- The lever passes a throttle shaft's rotation to a light follower rod.
- Datum: the shaft's axis; angles at idle, counted from the direction of the air box in the sense in which the throttle opens.
- Shaft end: 4.95 mm shoulder, then a 4.3 mm D, 1.35 mm long, with its flat 1.5 from the axis and facing 195 degrees. An M2.5 pan head, 5 mm wide, clamps the lever against the shoulder.
- Rod: 1.6 mm wire, attached at 115 degrees, pulling with 0.5 N; at least 6.5 mm of travel over a 75 degree swing.
- Another lever turns 18 mm away and sweeps a radius of 8.1 mm.
- Splashed fuel, dust and vibration.
- 200,000 a year.

A flat stamping does this job, since rod and shaft end lie in one plane. It is 1.5 mm DC01 steel, zinc-plated. That is thicker than the 1.35 mm shaft end, so the screw clamps the lever and not the shaft.

The eye sits 6.3 mm from the axis, which gives 2 × 6.3 × sin 37.5° = 7.7 mm of rod travel. With 2.6 mm of metal round the eye's centre the arm reaches 8.9 mm, inside the 9.9 mm that the neighbouring lever leaves. The 1.8 mm hole lets the wire turn freely.

The D-hole has 0.04 mm of play all round, so plated parts still go together, and its flat sets the lever's angle without a jig. The torque is only 0.5 × 6.3 = 3 N mm, so soft steel will do. A hub of 4.4 mm radius leaves 2.2 mm of wall round the hole. A short finger reaches 7.5 mm from the axis at 190 degrees.

The part in FreeCAD (millimetres):

```python
"""Link lever."""

import FreeCAD as App
import Part
from FreeCAD import Vector
from math import cos, hypot, radians, sin

TRAVEL = 75
LINK_TENON = (4.3, 1.5)
TENON_PLAY = 0.04
THROTTLE_TURN = 270 - TRAVEL
LEVER_T = 1.5
ARM_R = 2.4
LINK_HOLE = 1.8
LINK_HUB, LINK_ARM, LINK_TURN, LINK_FINGER, LINK_FINGER_TURN = 4.4, 6.3, 115, (7.5, 2.4), 190

ORIGIN = Vector(0, 0, 0)
Z = Vector(0, 0, 1)


def polar(r, angle):
    return r * cos(radians(angle)), r * sin(radians(angle))


def upright_edges(shape):
    return [e for e in shape.Edges if abs(e.CenterOfMass.z - LEVER_T / 2) < 0.01]


def tenon(d, flat, height, play=0):
    return Part.makeCylinder(d / 2 + play, height).cut(
        Part.makeBox(d, d, height, Vector(flat + play, -d / 2, 0))
    )


arm_width = 2 * ARM_R + 0.4
r = arm_width / 2
outline = Part.Wire([
    Part.makeLine(Vector(0, -r, 0), Vector(LINK_ARM, -r, 0)),
    Part.Arc(Vector(LINK_ARM, -r, 0), Vector(LINK_ARM + r, 0, 0), Vector(LINK_ARM, r, 0)).toShape(),
    Part.makeLine(Vector(LINK_ARM, r, 0), Vector(0, r, 0)),
    Part.makeLine(Vector(0, r, 0), Vector(0, -r, 0)),
])
arm = Part.Face(outline).extrude(Vector(0, 0, LEVER_T))

length, width = LINK_FINGER
finger = Part.makeBox(length, width, LEVER_T, Vector(0, -width / 2, 0))
finger = finger.makeFillet(0.75, upright_edges(finger))
finger = finger.rotated(ORIGIN, Z, LINK_FINGER_TURN)

lever = Part.makeCylinder(LINK_HUB, LEVER_T).fuse(arm).rotated(ORIGIN, Z, LINK_TURN)
lever = lever.fuse(finger).removeSplitter()

# inner corners where the arm and the finger leave the hub
corners = [
    e for e in upright_edges(lever)
    if abs(hypot(e.CenterOfMass.x, e.CenterOfMass.y) - LINK_HUB) < 0.01
]
lever = lever.makeFillet(0.8, corners)

hole = Part.makeCylinder(LINK_HOLE / 2, LEVER_T + 2, Vector(*polar(LINK_ARM, LINK_TURN), -1))
socket = tenon(*LINK_TENON, LEVER_T, TENON_PLAY).rotated(ORIGIN, Z, THROTTLE_TURN)

result = lever.cut(hole).cut(socket)
Part.show(result)
```
